Each timer has two indicator lamps, deep behind its face. This part brings the light of one to its window and hides the LED when it is off.

Datum: window centre, z = 0 at the front of the face plate, forward positive, mm.
1. The face plate is 1.0 thick. Its window is 4 x 2 with round ends, and a clear film covers the front.
2. A floor lies from z -5.2 to -7.0, with a hole of diameter 2.2 at x 1.0.
3. The LED is 3 across, at x 1.4, with its top at z -8.8.
4. The part drops in from the front before the face plate goes on, and must then stay put with no further work.
5. The air inside may reach 85 C.
6. 200,000 a year.

Light has to travel about 8 mm from LED to window and shift 1.4 mm sideways, so window and light pipe are one piece. Smoked polycarbonate passes enough light, darkens the window when the lamp is off and stands 85 C.

The front is a 3.8 x 1.8 mm slot shape, 0.1 mm clear a side, ending 0.3 mm below the plate's face so that it cannot lift the film. Behind it a 4.8 x 2.8 mm flange, larger than the window, bears on the plate's back. A pipe of 2.6 mm runs back to a shoulder 0.2 mm short of the floor. The lens is thus trapped between floor and plate without glue. From there a 2.0 mm rod passes the hole and ends 0.8 mm in front of the LED.

It is injection moulded, parted at the flange.

The model, in OpenSCAD:

```openscad
// Lamp lens.

$fn = 96;

DRAFT = 0.5;
PLAY = 0.1;  // a side, between moulded pieces
END_PLAY = 0.2;  // along the axis, at latches and behind what is trapped
PLATE_T = 1;
LAMP_WINDOW = [4, 2];
ROD_OFFSET = [1, 0];
LENS_ROD = 2;
LENS_Z = -8;
FLOOR_Z = -5.2;

length = LAMP_WINDOW[0];
width = LAMP_WINDOW[1];
shoulder = FLOOR_Z + END_PLAY;
eps = 0.01;

module slot(length, width) {
    hull()
        for (side = [-1, 1])
            translate([side * (length - width) / 2, 0])
                circle(d = width);
}

module lens() {
    translate([0, 0, -PLATE_T - eps])
        linear_extrude(PLATE_T - 0.3 + eps)
            slot(length - 2 * PLAY, width - 2 * PLAY);

    // flange and light pipe
    translate([0, 0, -PLATE_T])
        mirror([0, 0, 1]) {
            linear_extrude(1.2)
                slot(length + 0.8, width + 0.8);

            pipe_h = -PLATE_T - shoulder;
            pipe_r = LENS_ROD / 2 + 0.3;
            translate(ROD_OFFSET)
                cylinder(h = pipe_h, r1 = pipe_r, r2 = pipe_r - pipe_h * tan(DRAFT));
        }

    translate([ROD_OFFSET[0], ROD_OFFSET[1], LENS_Z])
        cylinder(h = shoulder - LENS_Z + eps, d = LENS_ROD);
}

lens();
```
